- Shuts the back of a robot's wrist reducer and carries its belt-driven input shaft. Weight counts: each kilogram here costs the shoulder 18 N m.
- Datum: rear face of the reducer's flange, on its axis; distances run outward.
- Flange Ø159 with twelve M6 screws on Ø148, class 12.9. They run through the housing and the flange into the forearm, and so hold the reducer too. A Ø136 spigot with an O-ring stands 12 out; turning parts reach 14.
- Shaft: 25 mm seal track, then a 20 mm journal for a double-row bearing 20 × 42 × 16. Seal 25 × 42 × 7.
- The pulley's spacer ring starts at 42, the belt at 47. The belt measures 47 across its back at the pulley and runs off toward the program's +X, where the motor is. Peak belt pull is 500 N.
- A Ø70 plate, 2 thick, with four M4 screws on Ø58 holds the bearing's outer ring.
- One M8 grease inlet.
- Surrounding bore: Ø167, as cast.
- Grease inside, dry belt outside. 300 a year.

Everything here is round and shares one axis, so the housing is turned from bar in two set-ups and then drilled. 6061-T6 saves two thirds of steel's weight and is ample for a 500 N belt. It is too soft for the bare heads of the flange screws: fully tightened, each pulls about 17 kN on 35 mm², which is 490 MPa, and the alloy yields at 275. So each head sits on a hardened washer, 12 across and 1.6 thick, which brings this down to about 230 MPa. The washer overhangs the rim by 0.5, and clears the surrounding bore by 3.5. The screws are M6 × 55: past the washer, the rim's 22 and the flange's 16 they reach 15.4 into the forearm, through all its 15 mm of thread, and end 2.6 short of the turning wrist.

The rim is Ø159 and 22 thick. Its Ø136 bore takes the spigot and O-ring, with a lead-in for the ring, and is 16 deep, which clears the turning parts by 2.

The seal sits at 16 to 23 and the bearing at 26 to 42, with a 3 mm shoulder of Ø37 between them. The bearing thus ends flush under the pulley, as near the belt as it can be, and its grease stays apart from the reducer's. The outer ring slides in with 0.02 of play, since the plate holds it. A standard bearing may be up to 0.12 narrower than its 16, and in a seat 16 deep the plate would then rest on the boss alone. So the boss ends at 41.8 and the seat is 15.8 deep, turned to +0/−0.05: the ring stands 0.08 to 0.25 proud, and the plate always presses on it.

The boss is Ø70, to match the plate, and leaves 6 mm between the bearing and the M4 threads. A step of Ø112 thickens the lid to 12 where the grease plug needs its thread.

The heads of the M4 screws reach 48, 1 past the belt's near edge. They lie in line with the belt's run and square to it, where they clear its back by 2. The twelve flange screws would also let the housing go on 30° off, and then a head rubs the belt, so it is fitted with the grease inlet pointing away from the motor.

CAD program (FreeCAD, mm):

```python
"""J5 input housing. Z points outward; z = 0 lies 32 outward from the datum, the rear face of the reducer's flange."""

import math

import FreeCAD as App
import Part
from FreeCAD import Vector


def polar(r, degrees):
    return (r * math.cos(math.radians(degrees)), r * math.sin(math.radians(degrees)))


def ring(count, pcd, start=0):
    return tuple(polar(pcd / 2, start + 360 * k / count) for k in range(count))


PITCH = {4: 0.7, 8: 1.25}
CLEAR = {6: 6.6}
SLIDE = 0.02
J5_FLANGE_D, J5_BODY, J5_OUT = 159, 136, 49
J5_PCD, J5_COUNT, J5_SCREW = 148, 12, 6
J5_SUNK = 12  # the J5 reducer's front turns so deep in the wrist body, which leaves room behind it for the input bearing
RECESS = 3
J5_PULLEY_AT = 12
J5_BEARING = (20, 42, 16)
J5_PROUD = 0.2  # a bearing of full width stands so far out of its seat; one 0.12 narrower is still clamped
SHAFT_SEAL = (25, 42, 7)
SUPPORT_RING = (26, 20.1, 2)
RETAINER = (70, 37, 2)
RETAINER_SCREWS = ring(4, 58)
PLUG = 8
NEAR_X = -140
WRIST_X = (-74, 49)
J5_SEAT_X = WRIST_X[0] + J5_SUNK + RECESS - J5_OUT


def spin(points):
    """Revolves an outline (radius, height) about Z."""
    corners = [Vector(r, 0, z) for r, z in points]
    face = Part.Face(Part.makePolygon(corners + corners[:1]))
    return face.revolve(Vector(0, 0, 0), Vector(0, 0, 1), 360)


POINT_ANGLE = 140


def drilled(d, depth, kind):
    """Diameter and full depth of the drill that opens these holes."""
    if kind == "tap":
        return round(d - PITCH[d] + 0.001, 1), depth + 2 * PITCH[d]
    return d, depth


def holes(z, points, d, depth, kind="drill"):
    drill_d, drill_depth = drilled(d, depth, kind)
    point = drill_d / 2 / math.tan(math.radians(POINT_ANGLE / 2))
    pilot = [(drill_d / 2, -drill_depth), (drill_d / 2, -depth)] if drill_d < d else []
    hole = spin([(0, -drill_depth - point), *pilot, (d / 2, -depth), (d / 2, 0.01), (0, 0.01)])
    return [hole.translated(Vector(x, y, z)) for x, y in points]


def bearing_seats(d, start, low, high, end):
    """A bore with a shoulder between two seats."""
    r = d / 2
    return [(r + 0.8, start), (r, start + 0.8), (r, low), (r - 2.5, low), (r - 2.5, high), (r, high), (r, end - 0.8), (r + 0.8, end)]


J5_RIM, J5_FLOOR, J5_LID = NEAR_X - J5_SEAT_X, -16, -10
J5_DISC = (112, -4)
J5_BOSS = (RETAINER[0], J5_PULLEY_AT - SUPPORT_RING[2] - J5_PROUD)
J5_BEARING_Z = J5_BOSS[1] + J5_PROUD - J5_BEARING[2]
J5_PLUG = (-46, 0)
J5_HOUSING_JIG = [
    # each head sits on a hardened washer, 12 x 1.6
    *holes(J5_LID, ring(J5_COUNT, J5_PCD, 180 / J5_COUNT), CLEAR[J5_SCREW], J5_LID - J5_RIM + 0.5),
    # retainer screws
    *holes(J5_BOSS[1], RETAINER_SCREWS, 4, 10, "tap"),
    # grease inlet
    *holes(J5_DISC[1], [J5_PLUG], PLUG, J5_DISC[1] - J5_FLOOR + 3, "tap"),
]


def j5_housing_sections():
    rim, pilot, disc, boss = J5_FLANGE_D / 2, J5_BODY / 2, J5_DISC[0] / 2, J5_BOSS[0] / 2
    seal = bearing_seats(SHAFT_SEAL[1], J5_FLOOR, J5_FLOOR + SHAFT_SEAL[2], J5_BEARING_Z, J5_BOSS[1])[:4]
    seat = bearing_seats(J5_BEARING[1] + SLIDE, J5_FLOOR, J5_FLOOR, J5_BEARING_Z, J5_BOSS[1])[5:]
    return ([(rim - 0.5, J5_RIM), (rim, J5_RIM + 0.5), (rim, J5_LID - 0.5), (rim - 0.5, J5_LID), (disc, J5_LID), (disc, J5_DISC[1]), (boss, J5_DISC[1]), (boss, J5_BOSS[1] - 0.5), (boss - 0.5, J5_BOSS[1])],
            [(pilot + 0.8, J5_RIM), (pilot, J5_RIM + 0.8), (pilot, J5_FLOOR), *seal, (seal[-1][0], J5_BEARING_Z), *seat])


outside, inside = j5_housing_sections()
result = spin(outside + inside[::-1]).cut(J5_HOUSING_JIG)
Part.show(result)
```
